This insulating base carries the octal plug on top of a vacuum gauge; 3,000 a year. Heights are from its top face.

- Plug, IEC 60067: eight Ø2.36 pins on Ø17.45, every 45° from 0°; centre post Ø7.9 × 14.2; key Ø2.3 × 12.5 on the post's surface at 22.5°. The pins have a straight-knurled shank under a Ø3.4 × 0.8 bead, let in flush, and are staked at −4 mm.
- Cover: a lip of Ø28 bore from −0.5 to −2.5 mm, and a Ø35 bore below. A 28 × 3 O-ring under the lip is squeezed to 2.3 mm and holds the base down.
- Header below: four seats, Ø3.9 × 1, floors at −27.5 mm, on Ø27 at 65°, 115°, 205° and 335°.

Seven leads are soldered between pins and header before the cover goes on. Loads: 80 N pulling, 150 N sideways at the post's tip. It may reach 100 °C.

Solder heat, 225 V and a hand on the post suggest glass-filled PBT, moulded in one piece.

The O-ring sets a shoulder at −4.8 mm. Below it a rim, Ø34.7 × 3, is trapped by the cover. Above it a Ø27.7 body fills the lip's bore. Four legs, 19.7 mm long, reach the header's seats and leave the sides open for soldering. They taper from Ø4.2 to Ø3.5 by 1° of draft, so they drop in easily.

To avoid sink marks, the underside is hollowed to Ø22 under a 4 mm deck, and the post is cored to a 2.2 mm wall. The post still bears the side load: 150 × 14.2/46.7 = 46 MPa at its root. The legs may see more, so both need testing at 100 °C.

The pin holes are Ø2.3, a press fit, with Ø3.6 recesses for the beads. A small flat on the rim keeps the gate's scar off the cover.

The part in build123d (millimetres):

```python
"""Plug base. Octal base. It stands on the header, and the lip of the case traps it."""

from math import cos, radians, sin
from build123d import *

def polar(radius, angle):
    return radius * cos(radians(angle)), radius * sin(radians(angle))


CASE_H = 86
CASE_Z = 32
CASE_BORE, LIP_BORE, LIP_T = 35, 28, 2  # bores of the cover and of its lip, and the lip's thickness
TOP_Z = CASE_Z + CASE_H
TUBE_L = 41
FLOOR_H = 9
HEADER_H = 10
TUBE_Z = CASE_Z + FLOOR_H
HEADER_Z = TUBE_Z + TUBE_L
HEADER_TOP = HEADER_Z + HEADER_H
PLUG_PINS = 8
PLUG_CIRCLE = 17.45
POST_D, POST_H, POST_ROUND, POST_DRAFT, KEY_D, KEY_H = 7.9, 14.2, 1.5, 0.5, 2.3, 12.5
DECK_T, DECK_PROUD, RIM_T, HOLLOW_D, POST_WALL = 4, 0.5, 3, 22, 2.2
BASE_PLAY, ROOT_R, GATE_FLAT, DRAFT = 0.3, 0.3, 0.6, 1
LEG_D = 4.2
LEG_CIRCLE = 27
LEG_SEAT = 1
LEG_ANGLES = 65, 115, 205, 335  # uneven, so that the base stands on the header one way only
RING_ROOM = 2.3
BEAD_H = 0.8
BEAD_SEAT = 3.6
PIN_HOLE = 2.3
DECK_Z = TOP_Z + DECK_PROUD
SHOULDER = DECK_PROUD + LIP_T + RING_ROOM
BASE_H = SHOULDER + RIM_T
LEG_L = DECK_Z - BASE_H - HEADER_TOP + LEG_SEAT
LEGS = [polar(LEG_CIRCLE / 2, angle) for angle in LEG_ANGLES]
PLUG_PLACES = [polar(PLUG_CIRCLE / 2, -i * 360 / PLUG_PINS) for i in range(PLUG_PINS)]  # clockwise from the key


def rim(part, d, z):
    """The circular edge of that diameter at that height."""
    return [e for e in part.edges().filter_by(GeomType.CIRCLE)
            if abs(e.radius - d / 2) < 0.01 and abs(e.arc_center.Z - z) < 0.01]


with BuildPart() as base:
    with BuildSketch(Plane.XY.offset(-BASE_H)):  # rim
        Circle((CASE_BORE - BASE_PLAY) / 2)
        with Locations((0, CASE_BORE / 2)):  # a flat keeps the gate's scar off the case
            Rectangle(CASE_BORE, 2 * GATE_FLAT, mode=Mode.SUBTRACT)
    extrude(amount=RIM_T, taper=DRAFT)
    with BuildSketch(Plane.XY.offset(-SHOULDER)):
        Circle((LIP_BORE - BASE_PLAY) / 2)
    extrude(amount=SHOULDER, taper=DRAFT)
    with BuildSketch(Plane.XY.offset(-BASE_H)):  # hollow underside
        Circle(HOLLOW_D / 2)
    extrude(amount=BASE_H - DECK_T, taper=DRAFT, mode=Mode.SUBTRACT)
    with BuildSketch():
        Circle(POST_D / 2)
    extrude(amount=POST_H, taper=POST_DRAFT)
    fillet(base.edges().group_by(Axis.Z)[-1], POST_ROUND)
    with BuildSketch(Plane.XY.offset(-DECK_T)):  # core of the post
        Circle(POST_D / 2 - POST_WALL)
    extrude(amount=DECK_T + POST_H - POST_WALL, taper=POST_DRAFT, mode=Mode.SUBTRACT)
    for z in -DECK_T, 0, POST_H - POST_WALL:
        fillet(base.edges().filter_by_position(Axis.Z, z - 0.01, z + 0.01).filter_by(Plane.XY), ROOT_R)
    with BuildSketch():  # key, between pins 8 and 1
        with PolarLocations(POST_D / 2, 1, 180 / PLUG_PINS):
            Circle(KEY_D / 2)
    extrude(amount=KEY_H, taper=POST_DRAFT)
    with BuildSketch(Plane.XY.offset(-BASE_H)):  # legs, between which the leads are soldered
        with Locations(*LEGS):
            Circle(LEG_D / 2)
    extrude(amount=-LEG_L, taper=DRAFT)
    fillet(rim(base, LEG_D, -BASE_H) + rim(base, LIP_BORE - BASE_PLAY, -SHOULDER), ROOT_R)
    with Locations(*PLUG_PLACES):
        CounterBoreHole(PIN_HOLE / 2, BEAD_SEAT / 2, BEAD_H)

result = base.part
```
